In a vacuum positioning stage, a brittle piezo stack pushes a steel lever. This part sits between them and must keep bending and tension out of the ceramic.

- Datum: the stack's axis, at its end face, which is 7 x 7 mm and flat.
- The lever's flat pad lies 1.8 mm from that face. It is 1.4 mm wide, centred on the axis, and runs the full width of the stack.
- The lever turns by up to 5 mrad about a line parallel to the pad's length.
- Force: 750 N at rest, 1 kN at full stroke, always compressive.
- Stack lengths vary slightly, and the fit must be adjustable to each.
- Vacuum, baked at 80 °C; no grease.
- Needed: 200 a year.

A flat cap would load the stack on one edge as soon as the lever turned. This one has a roof shape with a crown of 4 mm radius, parallel to the lever's turning line, so the lever rolls on it. At 5 mrad the contact shifts by only 0.02 mm, well inside the 1.4 mm pad.

The back covers the stack's full 7 x 7 mm and is bonded to it. The crown stays unbonded, so nothing can pull the ceramic.

At 1 kN along a 7 mm line the contact pressure peaks near 1,100 MPa. Aged 17-4PH, which yields near 860 MPa in plain tension, bears that in a line contact without flowing.

The flanks fall away at 15°, leaving 1.0 mm at the edges under a crown 1.8 high. The profile is wire-cut from aged plate, with extra stock on the back that is ground off to match each stack.

The part in CadQuery (millimetres):

```python
"""Thrust cap."""

from math import cos, radians, tan
import cadquery as cq

STACK = 7
CAP_T, CAP_R, CAP_SLOPE = 1.8, 4, 15  # its crown rolls on the lever unbonded, so that nothing can pull the ceramic


def cap_section():
    """A roof as (height, across); rounding its ridge brings it down to the cap's thickness."""
    ridge = CAP_T + CAP_R * (1 / cos(radians(CAP_SLOPE)) - 1)
    eaves = ridge - STACK / 2 * tan(radians(CAP_SLOPE))
    return [(0, -STACK / 2), (eaves, -STACK / 2), (ridge, 0), (eaves, STACK / 2), (0, STACK / 2)]


cap = (
    cq.Workplane("XZ")
    .polyline(cap_section())
    .close()
    .extrude(STACK / 2, both=True)
    .edges(">X")
    .fillet(CAP_R)
)

result = cap
```
